Please design the door-side end ring of a vacuum spool for a wafer furnace. Take heights from its door face and radii from the spool's axis.

- Door: presses an O-ring, 221.6 x 5.33 mm, onto this ring with 4.2 kN. It needs a flat face.
- Door bolts: two, opposite each other at radius 141 mm, square to the port's direction. Each needs 12 mm clearance.
- Barrel: a rolled shell, 211 mm inside and 217 mm outside, whose end sits at height 6.5 mm.
- Port tube: 76.1 mm outside, running out radially with its axis at height 47.5 mm.

Keep 180 mm clear for the wafer boat and stay within 340 mm across. Inside is vacuum with silane, phosphine and hydrogen, up to 150 °C. The barrel joint must be leak tight and trap no gas on the vacuum side. We need 60 a year.

The ring is 304L, which resists the gases and welds cleanly to the barrel. It starts as a plasma-cut plate ring and is turned to 305 x 13 mm. Between the chamfers, 5.5 mm of steel remains outside each bolt hole.

The barrel drops into a socket 217.6 mm across and 6.5 mm deep. The 0.6 mm of play and a 1 mm lead-in accept a rolled shell that isn't perfectly round. The 203 mm bore leaves a 4 mm step inside the barrel, where a continuous weld can sit on the vacuum side. The socket's gap then opens to the air and traps no process gas.

The port tube reaches below the ring's top, so a 76.5 mm relief cuts 3.75 mm into it and leaves 9.25 mm above the door face. The relief is bored after welding. The door face is also turned last, with 1 mm of stock kept for it, to remove weld warp.

The part in FreeCAD (millimetres):

```python
"""Lower flange. Seal face on z = 0, socket up."""

import FreeCAD as App
import Part
from FreeCAD import Vector

FLANGE_D = 305
HEIGHT = 95  # seal face to seal face
BORE = 211
BOLT_R = 141  # the two bolt holes lie in line, square to the port
BOLT_ANGLES = (90, 270)
EDGE = 0.5  # chamfer on rims and bores
FIT = 0.6  # play of the barrel's socket on the diameter, for a rolled shell
LEAD = 1  # lead-in on the barrel's ends and on the mouths of its sockets
BARREL_WALL = 3
BARREL_D = BORE + 2 * BARREL_WALL
SOCKET_D = BARREL_D + FIT
LEDGE = 6.5  # each seal face to the barrel's end
LOWER_T = 13
LOWER_BORE = 203
HOLE_D, HOLE_CSK = 12, 14
TUBE_D = 76.1
SEAT_D = TUBE_D + 0.4  # the tube's seat; it cuts into this ring's top, so the ring helps to guide the tube
PORT_Z = HEIGHT / 2


def turned(points):
    """Solid of revolution about Z from (radius, z) points."""
    corners = [Vector(r, 0, z) for r, z in points]
    profile = Part.Face(Part.makePolygon(corners + corners[:1]))
    return profile.revolve(Vector(0, 0, 0), Vector(0, 0, 1), 360)


flange = turned([
    (LOWER_BORE / 2 + EDGE, 0),  # the underside is a plain seat for the mating O-ring
    (FLANGE_D / 2 - EDGE, 0),
    (FLANGE_D / 2, EDGE),
    (FLANGE_D / 2, LOWER_T - EDGE),
    (FLANGE_D / 2 - EDGE, LOWER_T),
    (SOCKET_D / 2 + LEAD, LOWER_T),  # barrel's socket
    (SOCKET_D / 2, LOWER_T - LEAD),
    (SOCKET_D / 2, LEDGE),
    (LOWER_BORE / 2 + EDGE, LEDGE),
    (LOWER_BORE / 2, LEDGE - EDGE),
    (LOWER_BORE / 2, EDGE),
])

# bolt hole with a 90 degree countersink on top and a chamfer below
hole = turned([
    (0, 0),
    (HOLE_D / 2 + EDGE, 0),
    (HOLE_D / 2, EDGE),
    (HOLE_D / 2, LOWER_T - (HOLE_CSK - HOLE_D) / 2),
    (HOLE_CSK / 2, LOWER_T),
    (0, LOWER_T),
])
for angle in BOLT_ANGLES:
    turn = App.Rotation(Vector(0, 0, 1), angle)
    flange = flange.cut(hole.translated(turn.multVec(Vector(BOLT_R, 0, 0))))

# relief for the tube
flange = flange.cut(Part.makeCylinder(SEAT_D / 2, FLANGE_D / 2, Vector(0, 0, PORT_Z), Vector(1, 0, 0)))

result = flange
Part.show(result)
```
